The back of a guide robot's display case is open for service and needs a removable cover. Datum: the middle of the foot of the sloping back, in the plane of the case's rim; u across, v up the slope, in mm.

- Case opening: 488 wide, v 3 to 1,055, corners about R61 at the top and R67 at the foot.
- Two rails inside, 4 behind the rim, with M4 threads at u ±227 and v 145, 405, 665 and 925.
- A button console, 160 x 110 with R8 corners, comes through at v 800.
- Four 5G film antennas, 20 x 100, stick to the inside at u ±165, v 330 and 600, and must work through the cover.
- Electronics inside give off about 50 W, without a fan.
- Staff remove it with a hand tool; it must not drum or sag.
- 200 a year, with low tooling cost.

The antennas rule out metal, and the volume rules out a large mould. So the cover is 3 mm ABS, thermoformed and cut out on a router.

A flat sheet of 486 x 1,050 mm would drum. I raise a panel of 410 x 900 mm by 10 mm, with sides that slope over 20 mm. This stiffens the sheet, lifts easily off the tool, and leaves a flat border of 38 mm at each side. The border lies on the rails and takes eight 4.5 mm holes.

The outline stays 1 mm inside the case at each side. The console's opening is 163 x 113 mm, 1.5 mm clear all round.

Heat leaves by draught. There are 18 slots of 80 x 4 mm low down, at v = 170, and 18 more near the top, at v = 915, about 57 cm² each. Both groups lie in the raised panel's flat part, clear of the antennas.

CAD program (build123d, mm):

```python
"""Rear cover. x is u and y is v; z points outward from the face of the rails, 4 mm behind the case's rim."""

import math
from build123d import *

WIDTH = 494
WALL = 3
CLEAR = {3: 3.4, 4: 4.5, 5: 5.5, 6: 6.6}
CASE_T = 3
CASE_TOP_R = 64
CASE_FOOT_R = 70
GLASS_GAP = 1
GLASS_W = WIDTH - 2 * CASE_T - 2 * GLASS_GAP
GLASS_FOOT, GLASS_TOP = 4.5, 1054
COVER_SCREW_U = 227
COVER_SCREW_VS = [145 + 260 * k for k in range(4)]
COVER_SCREWS = [(s * COVER_SCREW_U, v) for s in (-1, 1) for v in COVER_SCREW_VS]
BOSS, BOSS_V, BOSS_H, BOSS_R = (410, 900), 530, 10, 50
REAR_VENT, REAR_VENT_PITCH, REAR_VENT_GRID, REAR_VENT_VS = (80, 4), (95, 10), (3, 6), (170, 915)
BUTTON_V = 800
CONSOLE = (160, 110)
CONSOLE_R = 8
UNDER = (Align.CENTER, Align.CENTER, Align.MAX)


def holes(points, d):
    with BuildSketch() as sketch:
        with Locations(*[p[:2] for p in points]):
            Circle(d / 2)
    return sketch.sketch


def face_outline(inset):
    rim = CASE_T + GLASS_GAP + inset
    with BuildSketch() as sketch:
        with Locations((0, (GLASS_FOOT + GLASS_TOP) / 2)):
            Rectangle(GLASS_W - 2 * inset, GLASS_TOP - GLASS_FOOT - 2 * inset)
        fillet(sketch.vertices().group_by(Axis.Y)[-1], CASE_TOP_R - rim)
        fillet(sketch.vertices().group_by(Axis.Y)[0], CASE_FOOT_R - rim)
    return sketch.sketch


def rear_skin(inset):
    """The rear cover's sheet with its raised panel, as a solid under the outside less inset."""
    run, top = 2 * BOSS_H, WALL - inset
    spread = -inset * math.tan(math.atan2(BOSS_H, run) / 2)
    with BuildPart() as body:
        with Locations((0, BOSS_V, top)):
            Box(WIDTH + 60, GLASS_TOP + 60, 20, align=UNDER)
        for height, grow in ((0, spread), (BOSS_H, spread - run)):
            with BuildSketch(Plane.XY.offset(top + height)):
                with Locations((0, BOSS_V)):
                    RectangleRounded(BOSS[0] + 2 * grow, BOSS[1] + 2 * grow, BOSS_R + grow)
        loft(ruled=True)
        fillet(body.faces().sort_by(Axis.Z)[-1].edges(), 12 - inset)
        fillet(body.faces().filter_by(Plane.XY).sort_by(Axis.Z)[1].inner_wires()[0].edges(), 6 + inset)
    return body.part


def rear_cover_openings():
    with BuildSketch() as sketch:
        with Locations((0, BUTTON_V)):
            RectangleRounded(CONSOLE[0] + 3, CONSOLE[1] + 3, CONSOLE_R + 1.5)
        with Locations(*[(0, v) for v in REAR_VENT_VS]):
            with GridLocations(*REAR_VENT_PITCH, *REAR_VENT_GRID):
                SlotOverall(*REAR_VENT)
    return sketch.sketch


with BuildPart() as cover:
    add(rear_skin(0))
    add(rear_skin(WALL), mode=Mode.SUBTRACT)
    with BuildSketch():
        add(face_outline(0))
        add(holes(COVER_SCREWS, CLEAR[4]), mode=Mode.SUBTRACT)
        add(rear_cover_openings(), mode=Mode.SUBTRACT)
    extrude(amount=2 * BOSS_H, both=True, mode=Mode.INTERSECT)

result = cover.part
```
